- Closes the wheel side of a robot car's right-angle gearbox, and carries the output shaft's outer bearing.
- Datum: output axis, z = 0 at the joint with the other half, x toward the motor.
- Other half: pegs 1.6 across, 2 high, at (-8.2, ±8.2), (7.2, ±9.3), (23.6, ±9.2); takes 1.7 x 12 tapping screws at (22.7, ±5.4).
- Shaft 5.55 across; its gear's collar ends at z 8.1.
- Fixed gear pin, 2 across, at x 11.25, tip at z 9.7.
- Gears sweep radius 9.4 about the shaft to z 1.2 and 8.2 to z 7.9; about the pin, 7.45 to z 4.8 and 4.2 to z 8.05.
- Motor 20 across, 15 over flats, front at x 25.6, nose 6 across; an elastic strap with a 4 x 3.6 window pulls it in from behind. Its axis lies in the joint, at y 0, and its pinion sweeps radius 2.7 from x 15.3 to 21.3.
- Two M3 mounting screws at (20, ±8.75).
- Wheel hub, radius 4.3, begins at z 11.
- Bearing load up to 15 N, at most 200 rpm. Dusty, dry. 40,000 a year.

Forty thousand a year with this many seats in one piece calls for injection moulding. ABS holds its size well and makes a fair bearing for a slow plastic shaft: 15 N on 5.55 x 0.9 mm is 3 MPa.

Walls are 1.2 mm with 0.6 degrees of draft, and the roof's inner face lies at z 8.2, just 0.1 mm above the gear's collar. The shaft runs in a 5.70 bore.

The pin's tip stands higher than the roof's outer face at 9.4 would allow, so a pip rises to z 11 over it. The pip stands well outside the wheel hub's radius.

Six sockets, 1.7 across for the first 2.4 mm, take the pegs, and run on as cores to z 8.2, narrowing to 1.5 across. Solid above the pegs, the four posts in the gear room and the block by the motor would be about 4 mm thick, three times the walls, and would sink and slow the moulding. The cores leave walls of 1 to 1.4 mm in the posts; the block keeps about 2.7 mm at its thickest, between socket, screw hole and motor; that is still over twice the walls, and may sink a little. The screw heads sink to z 7.6. Half a cradle, cut to the motor's round and flats, stops it turning. A lug outside, with a hook at its top, takes the strap's window; the mould's core reaches through the cradle wall to form the hook's underside.

The part in build123d (millimetres):

```python
"""Gearbox cover. The outer half, with the pip that takes the pin's end, and the screws' heads."""

from build123d import *

DRAFT = 0.6
FOOT = (Align.CENTER, Align.CENTER, Align.MIN)
M3_HOLE = 3.2
LEAD_IN = 0.3
GEARBOX_H = 22.5
GEARBOX_W = 18.8
GEARBOX_WALL = 1.2
NOSE_X, NOSE_R, MOTOR_X, CRADLE_END, CRADLE_HALF = -11.2, 5, 25.6, 36.8, 8.7
MOUNT_X, MOUNT_PITCH = 20, 17.5
MOUNT_HOLES = [(MOUNT_X, s * MOUNT_PITCH / 2) for s in (-1, 1)]
CASE_SCREWS = [(22.7, s * 5.4) for s in (-1, 1)]
CASE_SCREW_SEAT = 7.6
PEGS = [(x, s * y) for x, y in ((-8.2, 8.2), (7.2, 9.3), (23.6, 9.2)) for s in (-1, 1)]
PEG_D, PEG_H = 1.6, 2
LUG_X, LUG_L, LUG_W, HOOK_L, HOOK_T = 30.8, 2.6, 3.6, 0.9, 1
STRAP_T = 0.8
NOSE_TAB_L, NOSE_TAB_W, NOSE_TAB_T = 5, 5.2, 2.6
HOOK_Z = CRADLE_HALF + STRAP_T + 0.2
JOURNAL_D = 5.55
RUNNING_FIT = 0.15
END_PLAY = 0.2
MOTOR_D = 20
MOTOR_FLATS = 15
MOTOR_L = 25
MOTOR_NOSE_D = 6
MODULE = 0.5
COMPOUND_PINION_TEETH = 14
OUTPUT_TEETH = 31
PIN_X, PIN_D, PIN_L = MODULE * (OUTPUT_TEETH + COMPOUND_PINION_TEETH) / 2, 2, 18
PIN_Z = -8.3


def two_flats(d, flats):
    with BuildSketch() as sketch:
        Circle(d / 2)
        Rectangle(d + 1, flats, mode=Mode.INTERSECT)
    return sketch.sketch


def level(z):
    return Plane.XY.offset(z)


def lead_in(d, z, inward, size=LEAD_IN):
    """The chamfer at the mouth of a bore, which runs up (1) or down (-1) from z."""
    with BuildPart() as cone:
        with Locations(Plane((0, 0, z), z_dir=(0, 0, inward))):
            Cone(d / 2 + size, d / 2 - size, 2 * size, align=FOOT)
    return cone.part


def gearbox_room():
    """The hollow of a gearbox half, open toward z = 0: gear room, motor cradle, and the notch for the motor's nose."""
    half, depth = GEARBOX_H / 2 - GEARBOX_WALL, GEARBOX_W / 2 - GEARBOX_WALL
    with BuildPart() as room:
        with BuildSketch() as plan:
            side = [(NOSE_X + GEARBOX_WALL, -half), (MOUNT_X - 2.7, -half), (MOUNT_X - 2.7, -6), (MOUNT_X + 0.6, -6), (MOUNT_X + 0.6, -3.3),
                    (MOTOR_X - GEARBOX_WALL, -3.3)]
            Polygon(*side, *[(x, -y) for x, y in reversed(side)], align=None)
            fillet(plan.vertices().group_by(Axis.X)[0], NOSE_R - GEARBOX_WALL)
            fillet([v for v in plan.vertices() if v.X > 0], 1)
        extrude(amount=depth)
        draft([f for f in room.faces() if abs(f.normal_at().Z) < 0.1], Plane.XY, DRAFT)
        fillet(room.edges().group_by(Axis.Z)[-1], GEARBOX_WALL / 2)
        with Locations(*PEGS[:4]):
            Cone(1.8, 1.9, depth, align=FOOT, mode=Mode.SUBTRACT)
        with BuildPart():
            extrude(Plane.YZ.offset(MOTOR_X - 1) * two_flats(MOTOR_D + 0.1, MOTOR_FLATS + 0.1), amount=MOTOR_L)
            with BuildSketch():
                with Locations((MOTOR_X - 0.08, 0)):
                    Rectangle(CRADLE_END - MOTOR_X + 3, 30, align=(Align.MIN, Align.CENTER))
            extrude(amount=GEARBOX_W / 2, taper=DRAFT, mode=Mode.INTERSECT)
        with Locations(Plane.YZ.offset(MOTOR_X)):
            Cylinder((MOTOR_NOSE_D + 0.1) / 2, 4)
        split(bisect_by=Plane.XY)
    return room.part


def hook_window():
    """The core reaches through the cradle here, and forms the underside of the strap's hook."""
    with BuildPart() as window:
        with Locations((LUG_X, 0, MOTOR_FLATS / 2 - 1)):
            Box(HOOK_L + 0.5, LUG_W + 1, HOOK_Z - MOTOR_FLATS / 2 + 1, align=(Align.MAX, Align.CENTER, Align.MIN))
    return window.part


def gearbox_shell():
    """What both halves share; the parting lies at z = 0."""
    room, window = gearbox_room(), hook_window()
    with BuildPart() as shell:
        with BuildSketch() as plan:
            with Locations(((NOSE_X + MOTOR_X) / 2, 0)):
                Rectangle(MOTOR_X - NOSE_X, GEARBOX_H)
            fillet(plan.vertices().group_by(Axis.X)[0], NOSE_R)
        extrude(amount=GEARBOX_W / 2, taper=DRAFT)
        fillet([e for e in shell.edges().group_by(Axis.Z)[-1] if e.center().X < MOTOR_X - 1], 0.6)
        # Half of the eye on the nose
        with BuildSketch():
            with Locations((NOSE_X + 1, 0)):
                RectangleRounded(NOSE_TAB_L + 1, NOSE_TAB_W, 0.8, align=(Align.MAX, Align.CENTER))
            with Locations((NOSE_X - NOSE_TAB_L / 2, 0)):
                Circle(1.3, mode=Mode.SUBTRACT)
        extrude(amount=NOSE_TAB_T / 2)
        with BuildPart():
            extrude(Plane.YZ.offset(MOTOR_X - 1) * two_flats(GEARBOX_H - 0.2, 2 * CRADLE_HALF), amount=MOTOR_L)
            with BuildSketch():
                Rectangle(2 * CRADLE_END, 30)
            extrude(amount=GEARBOX_W / 2, taper=DRAFT, mode=Mode.INTERSECT)
        add([room, window], mode=Mode.SUBTRACT)
        # Lug and hook for the strap
        with BuildSketch(Plane.XZ):
            top = HOOK_Z + HOOK_T
            Polygon((LUG_X, CRADLE_HALF), (LUG_X + LUG_L, CRADLE_HALF), (LUG_X + LUG_L - 1.4, top), (LUG_X - HOOK_L, top), (LUG_X - HOOK_L, HOOK_Z),
                    (LUG_X, HOOK_Z), align=None)
        extrude(amount=LUG_W / 2, both=True)
        with Locations(*MOUNT_HOLES):
            Cone(M3_HOLE / 2 + 0.085, M3_HOLE / 2, GEARBOX_W / 2, align=FOOT, mode=Mode.SUBTRACT)
    return shell.part


shell, floor, pin_hole = gearbox_shell(), GEARBOX_W / 2 - GEARBOX_WALL, PIN_D + 0.06
journal_mouth, pin_mouth = lead_in(JOURNAL_D + RUNNING_FIT, floor, 1), lead_in(pin_hole, floor, 1)
with BuildPart() as cover:
    add(shell)
    with Locations((PIN_X, 0, GEARBOX_W / 2)):
        Cone(2.1, 2, 1.6, align=FOOT)
    with Locations((PIN_X, 0)):
        Cylinder(pin_hole / 2, PIN_Z + PIN_L + END_PLAY, align=FOOT, mode=Mode.SUBTRACT)
        add(pin_mouth, mode=Mode.SUBTRACT)
    Cylinder((JOURNAL_D + RUNNING_FIT) / 2, GEARBOX_W / 2, align=FOOT, mode=Mode.SUBTRACT)
    add(journal_mouth, mode=Mode.SUBTRACT)
    with Locations(*CASE_SCREWS):
        Cone(1.03, 0.95, CASE_SCREW_SEAT, align=FOOT, mode=Mode.SUBTRACT)
    with Locations(level(CASE_SCREW_SEAT)), Locations(*CASE_SCREWS):
        Cylinder(1.75, GEARBOX_W / 2, align=FOOT, mode=Mode.SUBTRACT)
    with Locations(*PEGS):
        Cylinder(PEG_D / 2 + 0.05, PEG_H + 0.4, align=FOOT, mode=Mode.SUBTRACT)
    # The sockets run on as cores up to the roof, so that posts and block sink less
    with Locations(level(PEG_H + 0.4)), Locations(*PEGS):
        Cone(PEG_D / 2 + 0.05, PEG_D / 2 - 0.05, floor - PEG_H - 0.4, align=FOOT, mode=Mode.SUBTRACT)

result = cover.part
```
